Four moulded levers in a music machine each swing through less than 20 degrees, up to four times a second, on a fixed pivot that this part provides. It stands on a 2 mm steel plate with a 5.2 mm hole and takes an M5 nut, 4.7 mm high, behind it. Measured from the plate's outer face, the lever's 9 mm long boss, bored 6.2 mm, begins at 5.5 mm, and a lever must come off without loosening the pivot; on two of the posts a torsion spring of 10.2 mm bore lies in the gap between lever and plate. The side load reaches about 30 N, and 6,000 are needed a year.

I turn the post from 8 mm hexagon bar, so the spanner flats cost no milling. The hexagon stays 5.3 mm long as the shoulder on the plate. It ends 0.2 mm short of the lever's boss and measures 9.24 mm over its corners, which fits inside the spring.

The lever runs on a 6 mm pin. A groove for a standard 6 mm circlip begins 14.7 mm from the plate, so the lever comes off while the post stays tight.

The M5 stud is 8 mm long, enough for plate and nut. Its first 1 mm is a plain 5 mm neck, which centres the post in the plate better than a thread would. A neck as long as the plate is thick would leave no room for the thread's run-out, which takes 1 to 2 mm: the nut would jam about 1 mm short of the plate, and the post would stay loose. So the neck is followed by a groove of 4 mm diameter, which ends 2.5 mm from the shoulder, where the full thread begins. That still fills 4.2 mm of the nut's 4.7 mm.

The load acts about 10 mm from the plate. It bends the neck with 30 x 10 = 300 N mm, or 24 MPa on 5 mm, which free-cutting steel carries easily. The groove sees at most 30 x 12 = 360 N mm, or 57 MPa on 4 mm, which it carries too.

The model, in build123d:

```python
"""Short post."""

from build123d import *

BASE = (Align.CENTER, Align.CENTER, Align.MIN)
PLAY = 0.2  # of moulded bosses on their pins, and end float
CORE = {3: 2.5, 4: 3.3, 5: 4.2}
OUTER = 43
POST_AF = 8
PIN_D = 6
POST_THREAD = 8
POST_TIP = 2.3
CLIP_GROOVE = 5.7
CLIP_GROOVE_W = 0.8
LEVER_Y = 48.5
LEVER_BOSS = 9
STICK_POST_TAP, STICK_POST_DRILL = 8, 10.5


def revolved(*outline):
    """A turned body about z from corners (radius, z)."""
    with BuildPart() as body:
        with BuildSketch(Plane.XZ):
            Polygon(*outline, align=None)
        revolve(axis=Axis.Z)
    return body.part


def hexagon(af, height, turn=0):
    with BuildPart() as prism:
        with BuildSketch():
            RegularPolygon(af / 2, 6, major_radius=False, rotation=turn)
        extrude(amount=height)
    return prism.part


def post_pin(hex_l, boss):
    """Corners (radius, z) of a post's pin with its circlip groove, from the hexagon outward."""
    groove = hex_l + boss + 2 * PLAY
    end = groove + POST_TIP
    return [(PIN_D / 2, hex_l), (PIN_D / 2, groove), (CLIP_GROOVE / 2, groove), (CLIP_GROOVE / 2, groove + CLIP_GROOVE_W),
            (PIN_D / 2, groove + CLIP_GROOVE_W), (PIN_D / 2, end - 0.5), (PIN_D / 2 - 0.5, end), (0, end)]


POST_STUD = [(0, -POST_THREAD), (2, -POST_THREAD), (2.5, 0.5 - POST_THREAD), (2.5, -2), (2, -1.5), (2, 0)]  # M5 with its relief
PILOT_STUD = [*POST_STUD[:3], (2.5, -2.5), (2, -2), (2, -1), (2.5, -1), (2.5, 0)]  # M5 whose plain neck centres it in the side plate, with a relief that lets the nut reach the plate
SHORT_POST = LEVER_Y - OUTER - PLAY
hex_l = SHORT_POST
boss = LEVER_BOSS
stud = PILOT_STUD

with BuildPart() as body:
    add(hexagon(POST_AF, hex_l))
    add(revolved((0, hex_l), *post_pin(hex_l, boss)))
    if stud:
        add(revolved(*stud, (0, 0)))
    else:
        Cylinder(5 / 2, STICK_POST_TAP, align=BASE, mode=Mode.SUBTRACT)
        Cylinder(CORE[5] / 2, STICK_POST_DRILL, align=BASE, mode=Mode.SUBTRACT)

result = body.part
```
